- Two identical wheels pass a servo's motion to a tilting camera, one to one.
- Shafts 12 apart and parallel; each end is 4 across with two flats 3 apart, and 2.6 long.
- Travel is 90°, slow and frequent. A light spring always loads the same tooth flank.
- Torque: 8 N mm rated, 24 N mm if the servo stalls.
- Room round each shaft: radius 7, depth 3.3.
- The camera must not rattle on its shaft.
- No lubrication in service; 200,000 wheels a year.

Equal wheels at 12 mm centres have a pitch radius of 6 mm. With module 0.5 that makes 24 teeth and a tip radius of 6.5, inside the room of 7. A stall puts 24 / 6 = 4 N on a tooth, about 9 MPa at its root over the 2.6 mm width. Moulded acetal carries that, and it runs dry against itself at this speed.

The teeth are 0.06 mm thin at the pitch line so that they do not bind while both wheels sit true on their shafts; the spring hides the resulting play.

Play on the shaft would show in the picture. The bore therefore clears the shaft by 0.25 mm overall, and six small ribs, four on its flats and one in the middle of each round side, crush as the wheel is pressed on. They stop 0.4 mm short of one face. A ring-shaped recess 1.2 mm deep evens out the wall between hub and rim.

Ribs on the flats alone would centre the wheel only across them. Along them it could sit 0.125 mm off, so at one end of the travel the two wheels could stand 0.25 mm too close, while the tips have only 12 - 6.5 - 5.375 = 0.125 mm to the roots, and the teeth could bind. The ribs on the round sides prevent this. Like the other four they stand 0.17 mm into the bore, 0.045 mm more than the gap to the shaft.

The model, in CadQuery:

```python
"""Tilt wheel."""

import math
import cadquery as cq

SIDES = (1, -1)
KEY_D = 4
KEY_FLATS = 3
MODULE = 0.5
WHEEL_TEETH = 24
WHEEL_WIDTH = 2.6


def tan(angle):
    return math.tan(math.radians(angle))


def polar(r, angle):
    return r * math.cos(math.radians(angle)), r * math.sin(math.radians(angle))


def wheel_key(height, play=0.0):
    """Round with two flats, for both tilt wheels."""
    flats = cq.Workplane("XY").rect(KEY_FLATS + play, 2 * KEY_D).extrude(height)
    return cq.Workplane("XY").circle((KEY_D + play) / 2).extrude(height).intersect(flats)


def make_tilt_wheel():
    """Involute spur wheel, 20 degrees"""
    pitch_r = MODULE * WHEEL_TEETH / 2
    base_r, tip_r, root_r = pitch_r * math.cos(math.radians(20)), pitch_r + MODULE, pitch_r - 1.25 * MODULE

    def half_angle(r):
        press = math.acos(min(base_r / r, 1))
        return math.degrees((math.pi * MODULE / 2 - 0.06) / (2 * pitch_r) + tan(20) - math.radians(20) - math.tan(press) + press)

    step = 360 / WHEEL_TEETH
    profile = cq.Workplane("XY")
    for k in range(WHEEL_TEETH):
        up = [polar(r, k * step - half_angle(r)) for r in (root_r, pitch_r, tip_r)]
        down = [polar(r, k * step + half_angle(r)) for r in (tip_r, pitch_r, root_r)]
        profile = profile.lineTo(*up[0]) if k else profile.moveTo(*up[0])
        profile = profile.threePointArc(*up[1:]).lineTo(*down[0]).threePointArc(*down[1:])
    wheel = profile.close().extrude(WHEEL_WIDTH).cut(wheel_key(WHEEL_WIDTH, 0.25))

    # crush ribs on the flats and the round sides take up the play both ways
    ribs = [(s * (KEY_FLATS / 2 + 0.355), t * 0.8) for s in SIDES for t in SIDES]
    ribs += [(0, s * (KEY_D / 2 + 0.355)) for s in SIDES]
    wheel = wheel.union(cq.Workplane("XY").pushPoints(ribs).circle(0.4).extrude(WHEEL_WIDTH - 0.4))

    groove = (
        cq.Workplane("XY")
        .workplane(offset=WHEEL_WIDTH)
        .circle(root_r - 1.2)
        .circle(KEY_D / 2 + 1.1)
        .extrude(-1.2)
    )
    return wheel.cut(groove)


result = make_tilt_wheel()
```
